This part holds the chain curtain that closes the front of a mulcher's cutting deck. Blades behind it throw stones at up to 89 m/s, while brush must still get in. Positions are from the rotor's axis, ahead and to either side. The deck's mouth is straight in front, 614 mm ahead and 496 mm wide, and then sweeps back at 34 degrees on both sides to walls 1,010 mm apart. Six M8 bolts hang the part below the deck at 95 / 544, 275 / 510 and 453 / 390 mm (side / ahead), left and right. The strands are 6 mm chain with links 20 mm wide; 6 mm rods through their top links lie on the part. The blades reach 500 mm. Wet mulch packs round it, and 120 are needed a year.

A single row of chain leaves gaps as wide as a stone, so I give the plate two rows, 24 mm apart and staggered by half a pitch. With one more at each bend that takes 95 slots, which settles the process: laser-cut from 6 mm S355, then zinc-plated, since paint wouldn't last under swinging chain.

Each slot is 23 x 7.5 mm and runs across its row. The top link stands in it edgewise with room to swing, and its rod bridges the slot. The pitch is 25 mm in front and 22 mm on the wings. The narrowest metal between two slots is about 6.4 mm, as much as the plate is thick.

The inner row hangs 72 mm ahead of the blade circle. The plate follows the mouth's three sides and ends 1 mm short of each wall. At the two bends the strands of front and wing are 31 mm apart in the outer row, and in the inner one they would be 39 mm apart. The gaps of both rows would lie one behind the other there, and a 20 mm stone could fly straight out, where even a single row in front would stop all above 19 mm. So each bend has one more slot in the inner row, at 234 / 572 mm (side / ahead) and turned 17 degrees, halfway between the slots of front and wing. Its strand hangs 20 to 21 mm from its neighbours, so with 6 mm chain the inner row alone stops all above about 15 mm there, and 6.5 mm of metal is left to the nearest slot. The designer of the rods is asked to make both front ones 480 mm long, so that the inner one reaches 240 mm to either side and carries these two strands.

The model, in FreeCAD:

```python
"""Chain rack, as it hangs in the machine: x points left, y to the rear, z up from the ground.

The rotor's axis stands at x = 0, y = -250, and the plate's top lies at z = 199.
"""

import math
import FreeCAD as App
import Part
from FreeCAD import Vector

RIGHT, FRONT, UP = Vector(-1, 0, 0), Vector(0, -1, 0), Vector(0, 0, 1)


def sin(degrees):
    return math.sin(math.radians(degrees))


def cos(degrees):
    return math.cos(math.radians(degrees))


def tan(degrees):
    return math.tan(math.radians(degrees))


CLEAR = {3: 3.4, 4: 4.5, 5: 5.5, 6: 6.6, 8: 9, 10: 11, 12: 13.5, 16: 17}  # clearance holes
CUT_W = 1000
HULL_X = CUT_W / 2 + 5
WING_SLANT = 34
CHAIN_CORNER, CHAIN_SLOT, CHAIN_ROW_GAP = Vector(241, -846, 0), (23, 7.5), 24  # two staggered rows; swung right back, no strand reaches a blade
FRONT_CHAINS, FRONT_CHAIN_PITCH, WING_CHAINS, WING_CHAIN_PITCH, WING_CHAIN_FROM = 19, 25, 14, 22, 16
RACK_Z, RACK_T, RACK_AHEAD, RACK_BEHIND, RACK_BOLT = 199, 6, 20, 68, 52


def both(points):
    """A plan outline from its left half."""
    return [*points, *(flip(p, -1) for p in reversed(points))]


def flip(point, side):
    return Vector(side * point.x, point.y, point.z)


def outline(points, height, radius):
    """A polygonal plate with rounded corners, standing on z = 0."""
    plate = Part.Face(Part.makePolygon([*points, points[0]])).extrude(UP * height)
    corners = [e for e in plate.Edges if e.BoundBox.ZLength > height / 2]
    return plate.makeFillet(radius, corners)


def slot(point, out, length, width, height):
    """A round-ended slot's body, centred on point and long along out."""
    r = width / 2
    reach = out * (length / 2 - r)
    across = Vector(-out.y, out.x, 0) * r
    a, b = point + reach, point - reach
    wire = Part.Wire([
        Part.Arc(a + across, a + out * r, a - across).toShape(),
        Part.LineSegment(a - across, b - across).toShape(),
        Part.Arc(b - across, b - out * r, b + across).toShape(),
        Part.LineSegment(b + across, a + across).toShape(),
    ])
    return Part.Face(wire).extrude(UP * height)


WING_WAY, WING_OUT = Vector(cos(WING_SLANT), sin(WING_SLANT), 0), Vector(sin(WING_SLANT), -cos(WING_SLANT), 0)


def mouth(corner, ahead, x=None):
    """The left corner of the deck's three-sided mouth, moved ahead; with x, where its wing reaches so far out."""
    point = Vector(corner.x + ahead * tan(WING_SLANT / 2), corner.y - ahead, 0)
    return point if x is None else point + WING_WAY * ((x - point.x) / WING_WAY.x)


RACK_HOLES = both([mouth(CHAIN_CORNER, -RACK_BOLT) + way for way in (RIGHT * 130, WING_WAY * 60, WING_WAY * 275)])
FRONT_ROWS = [[(Vector((k - (FRONT_CHAINS - 1 - row) / 2) * FRONT_CHAIN_PITCH, CHAIN_CORNER.y + row * CHAIN_ROW_GAP, 0), FRONT) for k in range(FRONT_CHAINS - row)] for row in (0, 1)]
WING_ROWS = [[(flip(CHAIN_CORNER - WING_OUT * (row * CHAIN_ROW_GAP) + WING_WAY * (WING_CHAIN_FROM + (k + row / 2) * WING_CHAIN_PITCH), side), flip(WING_OUT, side)) for k in range(WING_CHAINS)]
             for side in (1, -1) for row in (0, 1)]
BEND_PLACES = [(flip(mouth(CHAIN_CORNER, -CHAIN_ROW_GAP), side), flip(Vector(sin(WING_SLANT / 2), -cos(WING_SLANT / 2), 0), side)) for side in (1, -1)]  # where the inner rows meet; the front rod carries these strands
CHAIN_PLACES = sum(FRONT_ROWS + WING_ROWS, []) + BEND_PLACES

rack = outline(both([mouth(CHAIN_CORNER, RACK_AHEAD), mouth(CHAIN_CORNER, RACK_AHEAD, HULL_X - 1), mouth(CHAIN_CORNER, -RACK_BEHIND, HULL_X - 1), mouth(CHAIN_CORNER, -RACK_BEHIND)]), RACK_T, 4)
slots = [slot(point, out, *CHAIN_SLOT, RACK_T) for point, out in CHAIN_PLACES]
holes = [Part.makeCylinder(CLEAR[8] / 2, RACK_T, point) for point in RACK_HOLES]
rack = rack.cut(slots + holes)

result = rack.translated(UP * (RACK_Z - RACK_T))
Part.show(result)
```
